- Props the motor end of a pump whose other end is bolted to the base. The motor must be able to slide away rearward, so this part is not anchored.
- Datum: shaft axis and the motor housing's rear face. The base is 132 mm below the axis.
- Housing: two flat posts, 88 mm below the axis, tapped M5 at 52 and 12 mm ahead of the rear face.
- Room: cooling fins stand on both sides, 24 mm apart, and reach down to 95 mm below the axis. Between them the space is free from the rear face to 62 mm ahead.
- Load: at most the whole pump's weight, 50 × 9.81 = 490 N downward.
- Plant rooms and sheltered outdoor sites, with splashing, up to 40 °C.
- 5,000 a year.

The gap to bridge is 132 − 88 = 44 mm, under a narrow slot between fins. A die casting in A380 aluminium gives a thin-walled shape that needs little machining, and 5,000 a year carry the die.

- **Ears:** 22 mm wide, so they go up between the fins with about 1 mm on each side. One reaches forward and one back, to the screws 40 mm apart. They are 4 to 4.8 mm thick, spot-faced to 3.5 mm under the screw heads.
- **Column:** it widens from about 20 mm at the top to 36 mm at the sole, for a steadier stand. The front leans, so the depth grows from 15 mm at the sole to 23 mm under the ears.
- **Pockets:** two, open to the front, leave a 3 mm back and a middle web. The die needs no slide for them.
- **Stress:** all 490 N on one ear, 9 mm out from the column, gives 490 × 9/(21 × 4.3²/6) = 68 N/mm², under half the alloy's yield.
- **Sole:** plain, without holes, so it slides on the base.

The part in CadQuery (millimetres):

```python
"""Leg."""

from math import radians, tan
import cadquery as cq

AXIS_H = 132
DRAFT = 1.2
LEG_TOP = 88
LEG_SOLE = (36, 15)
LEG_PAD = 22
LEG_EAR = 3.5
LEG_SCREWS = (-32, 8)


def outline(corners, rounded, radius):
    """A closed sketch through corners (a, b), with the selected ones rounded."""
    return cq.Sketch().polygon([*corners, corners[0]]).vertices(rounded).fillet(radius)


def leg_body():
    """The leg as cast, with Y up and Z toward the rear; the origin is the top of its back,
    88 mm below the shaft axis and 20 mm ahead of the housing's rear face."""
    high, sole, pad = AXIS_H - LEG_TOP, LEG_SOLE[0] / 2, LEG_PAD / 2
    body = outline([(-sole, -high), (sole, -high), (pad - 1, -1), (1 - pad, -1)], "<Y", 1)
    leg = cq.Workplane("XY").placeSketch(body).extrude(-26, taper=DRAFT)

    # the front leans: 15 mm deep at the sole, and deeper towards the top
    slope = tan(radians(12))
    below = (
        cq.Workplane("YZ")
        .polyline([
            (-high - 10, -LEG_SOLE[1] + 10 * slope),
            (10, -LEG_SOLE[1] - (high + 10) * slope),
            (10, -60),
            (-high - 10, -60),
        ])
        .close()
        .extrude(30, both=True)
    )
    leg = leg.cut(below)

    corners = [(1.8, 3.8 - high), (sole - 4, 3.8 - high), (pad - 3.5, -7), (1.8, -7)]
    pocket = (
        cq.Workplane("XY", origin=(0, 0, -3))
        .placeSketch(outline(corners, None, 1))
        .extrude(-25, taper=-2)
    )
    leg = leg.cut(pocket).cut(pocket.mirror("YZ"))

    for z in LEG_SCREWS:
        ear = (
            cq.Workplane("XY")
            .center(0, -1.8)
            .rect(LEG_PAD, 6)
            .extrude(z + (7 if z > 0 else -7), taper=DRAFT)
        )
        leg = leg.union(ear)
    return leg


# flat top at y = 0, where the leg bears on the housing's posts
behind = cq.Workplane("XY").box(60, 10, 120, centered=(True, False, True))

# screw holes with flat seats for the heads
screws = cq.Workplane("XZ", origin=(0, -LEG_EAR, 0)).pushPoints([(0, z) for z in LEG_SCREWS])
seats = screws.circle(6).extrude(3)
holes = screws.circle(2.75).extrude(-5)

result = leg_body().cut(behind).cut(seats).cut(holes)
```
